We need 480 pivot pins a year for the widest finger of a gripper, four in each.

A pin joins two 10 mm plates whose inner faces must stand 49.4 mm apart. In each plate it meets a blind 12 mm H7 seat, 5 mm deep. Behind the seat a 6.6 mm hole runs outwards through 4 mm of plate to a screw-head seat. Between the plates it runs in two needle bearings for a 12 mm shaft, without inner rings, each 14 mm long and centred 17 mm from the middle.

The pin swings through about 50 degrees in every cycle. It carries 2.1 kN in normal work and 8.4 kN when the finger is blocked alone. The plates must not work loose. The bearings are sealed and greased for life.

The needles run straight on the pin, so its surface must be hard and ground. I turn it from 100Cr6, harden the skin 0.8 mm deep and grind it to 11.99 mm. The core and the threads stay tough.

Its length is 49.4 + 2 × 5 = 59.4 mm. The ends stand on the seats' floors, so the pin itself sets the gap between the plates.

In the blocked case half of 8.4 kN acts about 10 mm from each support. That is 43 N m, or some 270 MPa with the threaded hole taken off.

Each end has an M6 thread that begins behind a 4 mm relief, 6.6 mm wide. With the 4 mm of plate, an M6×16 screw can stretch over 8 mm and still has 8 mm engaged. That length helps it to keep its preload while the joint swings.

The part in CadQuery (millimetres):

```python
"""Thumb pin."""

import math
import cadquery as cq

PITCH = {2: 0.4, 3: 0.5, 4: 0.7, 5: 0.8, 6: 1, 8: 1.25, 10: 1.5, 12: 1.75}
CLEARANCE = {2: 2.4, 3: 3.4, 4: 4.5, 5: 5.5, 6: 6.6, 8: 9, 10: 11}
LEAD_IN = 0.5
THREAD_RELIEF = 4  # an end screw's thread begins so far inside its pin or shaft, which gives the screw length to stretch
THUMB_W = 45
PIN_D = 12
PIN_FIT = 0.01
PIN_SEAT = 5
WASHER_T = 2
END_PLAY = 0.2


def span(width):
    """The distance between the two plates that straddle a carrier of this width."""
    return width + 2 * (WASHER_T + END_PLAY)


def make_stud(d, length, m, engaged, relief):
    """A round bar along z from 0, tapped at both ends; each thread begins behind a relief."""
    pitch = PITCH[m]
    depth = math.ceil(2 * (relief + engaged) + 3 * pitch) / 2
    part = cq.Workplane("XY").circle(d / 2).extrude(length).edges("%CIRCLE").chamfer(LEAD_IN)
    for end in (">Z", "<Z"):
        part = (
            part.faces(end).workplane().hole(m - pitch, depth + 2 * pitch)
            .faces(end).workplane().cboreHole(m, CLEARANCE[m], relief, depth)
        )
    return part


width = THUMB_W

result = make_stud(PIN_D - PIN_FIT, span(width) + 2 * PIN_SEAT, 6, 8, THREAD_RELIEF)
```
